This part holds an 18 mm stainless oil tube under the floor of an aluminium trough, in vacuum and hot PFPE oil. The tube's outlet lies 31 mm below the seat and 29 mm to the side, with only 2.25 mm to spinning parts above and below it, so the tube may not work loose or shift by more than a fraction of that. The seat is a round-ended recess, 45 x 25 mm and about 1 mm deep, in a floor that is almost 9 mm thick there; the tube passes square through it on its long centre line, 12.5 mm from one end, through an 18.3 mm hole with a 1 mm chamfer, and below it bends toward a long side of the recess. 800 sets are built a year.

A flat plate brazed to the tube and screwed to the floor does this. It measures 44 x 24 mm, which leaves 0.5 mm all round in the recess.

On the short side only 12.5 − 9 = 3.5 mm remains beyond the tube, too little for a screw. Both M5 screws therefore stand on the other side, 16 and 26 mm from the tube's axis. Their 8.5 mm heads then clear the tube by 2.75 mm and each other by 1.5 mm. Two screws also keep the tube from swinging round, and thread lock keeps them from working loose. Their 5.5 mm holes leave 0.25 mm of play, and the floor's hole leaves the tube 0.15 mm, so the plate can sit askew by (0.25 + 0.15) / 26 = 0.015 rad, or 0.9°. Together with the shift, that moves the outlet by up to 0.5 mm, but only level, so the gaps above and below the outlet hardly change.

The tube's hole is 18.2 mm, so the braze has a gap of 0.1 mm to run into. The plate is 3 mm thick and of 304, like the tube. All its features are cut through a flat sheet, so it is laser cut, and then tumbled to take off the burrs.

The model, in FreeCAD:

```python
"""Feed flange. Brazed to the feed tube in a jig and screwed under the trough, it holds the tube's outlet midway between the spinning parts above and below.
The origin lies on the tube's axis in the plane of the seat, and z points down, away from the floor."""

import FreeCAD as App
import Part
from FreeCAD import Vector

M5_CLEAR = 5.5
FEED_D = 18
FEED_FLANGE_LENGTH = 44
FEED_FLANGE_W = 24
FEED_FLANGE_T = 3
FEED_SCREWS = (-16, -26)
BRAZE_GAP = 0.1

FEED_HOLES = [Vector(x, 0, 0) for x in FEED_SCREWS]


def feed_flange_outline():
    r = FEED_FLANGE_W / 2
    x = FEED_FLANGE_W - FEED_FLANGE_LENGTH
    return Part.Wire([
        Part.LineSegment(Vector(x, -r, 0), Vector(0, -r, 0)).toShape(),
        Part.Arc(Vector(0, -r, 0), Vector(r, 0, 0), Vector(0, r, 0)).toShape(),
        Part.LineSegment(Vector(0, r, 0), Vector(x, r, 0)).toShape(),
        Part.Arc(Vector(x, r, 0), Vector(x - r, 0, 0), Vector(x, -r, 0)).toShape(),
    ])


flange = Part.Face(feed_flange_outline()).extrude(Vector(0, 0, FEED_FLANGE_T))
flange = flange.cut(Part.makeCylinder(FEED_D / 2 + BRAZE_GAP, FEED_FLANGE_T))
for p in FEED_HOLES:
    flange = flange.cut(Part.makeCylinder(M5_CLEAR / 2, FEED_FLANGE_T, p))

result = flange
Part.show(result)
```
